Two of these uprights carry the front of the plate on which a mobile robot's arm stands, so 24 are needed a year. Heights count from the steel beam under the post's foot. The post passes a deck at 163 to 166 mm and a shelf at 525 to 528 mm, each through a 41.6 mm square opening, and is joined to both. It ends at 682 mm under a 46 mm square cap, 8 mm thick; an M8 screw comes down through the cap's middle and 2 mm beyond it. A 5 mm steel stay for a screen joins the front face from 535 to 615 mm. When the arm brakes hard, the post takes about 550 N along its length and 200 N sideways at the top. It stands indoors, inside a closed cabinet.

The openings allow 41.6 mm, so a standard 40 mm square tube fits with 1.6 mm of play and still slides through both sheets. It is S235, like the frame, because beam, deck, shelf, cap and stay are all welded to it.

The wall is 2 mm. Deck and shelf tie the posts together but sway with them, so the lever is taken right down to the beam: 200 N × 682 mm = 136 N m, over a section modulus of about 3,500 mm³, gives 39 MPa. The 550 N adds 2 MPa, and S235 yields at 235 MPa. Strength would allow less, but thinner walls are harder to weld without burning through.

The tube is sawn square to 682 mm and has no holes. Its open top leaves room for the tip of the M8 screw, and its flat faces give the stay and the sheets straight weld lines.

The part in FreeCAD (millimetres):

```python
"""Front post."""

import FreeCAD as App
import Part
from FreeCAD import Vector

DECK = 844
DECK_T = 4
DECK_SPACER = 10
PLATE_T = 5
CASTOR_H = 120
POST = 40
POST_WALL = 2
POST_CAP = (46, 8)
ARM_PLATE = (530, 264, 15)
ARM_SEAT = DECK - DECK_T - DECK_SPACER
POST_TOP = ARM_SEAT - ARM_PLATE[2] - POST_CAP[1]
length = POST_TOP - CASTOR_H - PLATE_T


def rounded_bar(size, radius):
    bar = Part.makeBox(size, size, length, Vector(-size / 2, -size / 2, 0))
    uprights = [e for e in bar.Edges if e.BoundBox.ZLength > length / 2]
    return bar.makeFillet(radius, uprights)


tube = rounded_bar(POST, 2 * POST_WALL).cut(rounded_bar(POST - 2 * POST_WALL, POST_WALL))

result = tube
Part.show(result)
```
